A gripper hangs on a 10 mm steel shaft, and this piece clamps it there. Measured from the shaft's axis, the shaft has a flat at 4 mm, 23 mm long between two shoulders, and the gripper's body, 36 mm wide, has a face at 3.5 mm with two M4 threads 11 mm either side of the axis, level with the flat's middle. The joint must turn the gripper with 1.1 N m and hold it against a downward jerk of 240 N, in a moulding shop, on 600 machines a year.

The cap must press on the shaft and not on the body. The body's face lies 0.5 mm behind the flat, so a plain flat-backed block does it, milled from 6061-T6 and anodised.

It is 36 mm wide like the body and 22.6 mm high, so it fits between the shaft's shoulders with 0.4 mm to spare. Under the jerk its lower edge can rest on the shoulder, and the hold doesn't hang on friction alone. The flat passes on the turning torque.

Thickness follows from the screws. At 4 kN each, 11 mm from the shaft, they bend the cap with 44 N m, which 8 mm of thickness keeps to about 180 MPa, below the alloy's yield. Counterbores 4.2 mm deep sink the M4 heads, so nothing catches on the sprue or a tube.

The part in FreeCAD (millimetres):

```python
"""Clamp cap. Bears on the wrist shaft's flat, between its shoulders."""

import FreeCAD as App
import Part
from FreeCAD import Vector

PX = Vector(1, 0, 0)
BOTH = (-1, 1)
CLEARANCE = {3: 3.4, 4: 4.5, 5: 5.5, 6: 6.6, 8: 9, 10: 11}
COUNTERBORE = {3: 6.5, 4: 8, 5: 10, 6: 11, 8: 15, 10: 18}
GRIP_T = 24
GRIP_W = 36
GRIP_TOP = 142
CLAMP_Z = 119
CLAMP_FLAT = 4
CLAMP_SCREW_Y = 11


def counterbored(shape, place, way, d, sink, depth):
    shape = shape.cut(Part.makeCylinder(COUNTERBORE[d] / 2, sink, place, -way))
    return shape.cut(Part.makeCylinder(CLEARANCE[d] / 2, depth, place, -way))


thickness = GRIP_T / 2 - CLAMP_FLAT
height = GRIP_TOP - CLAMP_Z - 0.4
cap = Part.makeBox(thickness, GRIP_W, height, Vector(CLAMP_FLAT, -GRIP_W / 2, -height / 2))
cap = cap.makeFillet(1, [e for e in cap.Edges if e.BoundBox.XLength > thickness / 2])
for s in BOTH:
    cap = counterbored(cap, Vector(GRIP_T / 2, s * CLAMP_SCREW_Y, 0), PX, 4, 4.2, GRIP_T)

result = cap
Part.show(result)
```
